- Carries a robot's arm from the disc of its shoulder roll servo, and takes the whole roll torque.
- Datum: roll axis, on the disc's front face; x outboard, z up.
- Disc: 24 mm across, four M2.5 threads on a 17 mm circle, centre screw head 5.6 mm wide.
- Arm mount: 8 mm thick edge at x = 37.1, from z = -35 to -4, with M3 threads at z = -8.5 and -21.5.
- Cross rod to the rear plate: 4 mm thick, at x = 23, z = 6.5, threaded M2.5.
- When the arm is raised, one of its plates passes at x = 13.5 to 16.5, with its top edge at z = -4.6.
- A rod of the arm passes 6.5 mm ahead of the disc's face at the mount. Screw heads with washers need 2.9 mm of that.
- Torque: 0.25 N m held, 1 N m in a stall of half a second.
- The joint must stay visible. Two a year.

Of the 6.5 mm ahead of the disc, screw heads take 2.9, so 3 mm sheet leaves 0.6 mm. Clear acrylic keeps the joint in view, and the laser cuts the L shape without a tool; the small holes are drilled.

A boss of 13 mm radius covers the disc. Beside the raised arm plate it is 12.2 mm wide, which leaves 1.3 mm. The beam runs from z = -1 to 13, so the arm plate passes 3.6 mm beneath it.

The leg is 11 mm wide and overlaps the mount's edge by 1.5 mm on both sides. It is the weakest place: with the 3.2 mm hole its section modulus is 59 mm³, so a stall gives about 17 MPa and a held arm about 4 MPa. The inner corner between beam and leg has a 3 mm radius, and the outer shoulder 10 mm.

The part in build123d (millimetres):

```python
"""Front shoulder plate. The roll axis is the z axis, x is outboard and y is up (the brief's z); z = 0 is halfway through the sheet, 1.5 mm ahead of the disc's face."""

import math
from collections import namedtuple
from build123d import *

SHEET = 3
MOUNT_SHEET = 8
CLEAR = {2: 2.2, 2.5: 2.7, 3: 3.2, 4: 4.5}  # clearance holes
Servo = namedtuple("Servo", "length width lugs lug_t pitch across lug_screw up down axis collar collar_h spline teeth screw face disc disc_t circle disc_screw")
STANDARD = Servo(40.4, 20, 53.4, 2.5, 48, 10, 3, 10, 26.7, 10.2, 13, 1.6, 5.9, 25, 3, 16.6, 24, 2.5, 17, 2.5)  # standard size, 48 x 10 lug holes
BOSS = 13  # radius of a plate round a disc or hub
PITCH_FACE, PITCH_DROP = 16.5, 21.5  # the raised inner arm plate passes outboard of the front shoulder plate's boss and the roll servo's corners
MOUNT_X = PITCH_FACE + STANDARD.face + MOUNT_SHEET / 2
MOUNT_SCREWS = (0, 13)
LEG_W, LEG_LOW, BEAM_LOW = 11, -33, -1
TIE_AT = (23, 6.5)


def turned(x, y, angle):
    a = math.radians(angle)
    return x * math.cos(a) - y * math.sin(a), x * math.sin(a) + y * math.cos(a)


def ring(circle, count=4, start=0, about=(0, 0)):
    """Evenly spaced points on a pitch circle."""
    return [(about[0] + x, about[1] + y) for x, y in (turned(circle / 2, 0, start + 360 * k / count) for k in range(count))]


def outline(*corners):
    """A closed outline through corners (x, y) or (x, y, radius)."""
    with BuildSketch(mode=Mode.PRIVATE) as shape:
        Polygon(*[c[:2] for c in corners], align=None)
        for x, y, radius in (c for c in corners if len(c) == 3):
            fillet(shape.vertices().sort_by_distance((x, y, 0))[0], radius)
    return shape.sketch


def holes(d, points):
    with Locations(*points):
        Circle(d / 2, mode=Mode.SUBTRACT)


def disc_holes(s, count, start=0, at=(0, 0), hole=None):
    """For the screws of a servo disc, and the head of its centre screw."""
    holes(2 * s.screw + 1, [at])
    holes(hole or CLEAR[s.disc_screw], ring(s.circle, count, start, at))


LEG_SCREWS = [(MOUNT_X, z - PITCH_DROP) for z in MOUNT_SCREWS]


def shoulder_plate_blank():
    inner, outer = MOUNT_X - LEG_W / 2, MOUNT_X + LEG_W / 2
    add(outline((0, BEAM_LOW), (inner, BEAM_LOW, 3), (inner, LEG_LOW, 3), (outer, LEG_LOW, 3), (outer, BOSS, 10), (0, BOSS)))
    Circle(BOSS)
    holes(CLEAR[3], LEG_SCREWS)
    holes(CLEAR[2.5], [TIE_AT])


with BuildPart() as plate:
    with BuildSketch():
        shoulder_plate_blank()
        disc_holes(STANDARD, 4)
    extrude(amount=SHEET / 2, both=True)

result = plate.part
```
